- Job: the front support of a parked mortar mixer, under its upright post. The wheels carry the rear.
- Datum: the post's front face, on the centreline, at ground level.
- The post is a U-section, open to the rear. Its front wall ends 45 mm above the ground.
- Its two side walls lie 60 to 65 mm each side of centre. They end 5 mm above the ground and run from 12 to 78 mm behind the datum.
- Load: 4 kN straight down with a full batch.
- The ground is often soft, so pressure under the foot should stay below 0.3 MPa.
- Wet cement, rain and stones.
- 1,200 a year.

The post leaves a 5 mm gap under its sides and a 45 mm gap under its front wall. One folded angle fills both: a base under the side walls and an upright that continues the front wall.

I make it from 5 mm S235 plate, laser cut, bent once at 5 mm inside radius, welded to the post and powder coated. The base is 220 mm wide and 80 mm deep. Less the rounded front edge and the holes, about 15,100 mm² stays flat, so 4 kN gives 0.26 MPa.

Between the post's sides the base spans 120 mm. Taken as simply supported, a 1 mm strip sees 0.26 × 120² / 8 = 468 Nmm, or about 112 MPa.

The upright is 45 mm high at the post and slopes to 30 mm at the ends, where it stiffens the overhangs. The ends are that high so that they bend cleanly: a 5 mm inside radius takes a die about 32 mm wide, which needs a flange of about 23 mm. If the upright sloped to 12 mm, the last 15 mm at each end would slip into the die. Two 13.5 mm holes lie 90 mm each side of centre.

The part in FreeCAD (millimetres):

```python
"""Foot."""

import math

import FreeCAD as App
import Part
from FreeCAD import Vector

PLATE = 5
HOLE_12 = 13.5
FIT_UP = 0.15  # the gap on each side of a piece that is welded into another
SPINE_W = 120
POST_HALF = SPINE_W / 2 + FIT_UP + PLATE
FOOT_HALF, FOOT_L, FOOT_H, FOOT_HOLES = 110, 80, 45, [(-50, -90), (-50, 90)]


def mirrored(*half):
    """A symmetric outline from its right half."""
    return [*half, *((-a, b) for a, b in reversed(half) if a)]


def point(x, z):
    """A point of the bent profile, on the end face of the foot."""
    return Vector(x, FOOT_HALF, z)


def bend(start, radius, end):
    """A quarter arc of the bend, about its common centre."""
    middle = 2 * PLATE - radius * math.sqrt(0.5)
    return Part.Arc(point(*start), point(-middle, middle), point(*end)).toShape()


points = [
    Vector(-FOOT_L, y, z)
    for y, z in mirrored((FOOT_HALF, 0), (FOOT_HALF, 30), (POST_HALF, FOOT_H))  # the ends are high enough to bend
]
outline = Part.Face(Part.makePolygon(points + points[:1])).extrude(Vector(FOOT_L, 0, 0))

profile = Part.Wire([
    Part.makePolygon([
        point(-2 * PLATE, PLATE),
        point(-FOOT_L, PLATE),
        point(-FOOT_L, 0),
        point(-2 * PLATE, 0),
    ]),
    bend((-2 * PLATE, 0), 2 * PLATE, (0, 2 * PLATE)),
    Part.makePolygon([
        point(0, 2 * PLATE),
        point(0, FOOT_H),
        point(-PLATE, FOOT_H),
        point(-PLATE, 2 * PLATE),
    ]),
    bend((-PLATE, 2 * PLATE), PLATE, (-2 * PLATE, PLATE)),
])

foot = Part.Face(profile).extrude(Vector(0, -2 * FOOT_HALF, 0)).common(outline)
for x, y in FOOT_HOLES:
    foot = foot.cut(Part.makeCylinder(HOLE_12 / 2, 3 * PLATE, Vector(x, y, -PLATE)))

result = foot
Part.show(result)
```
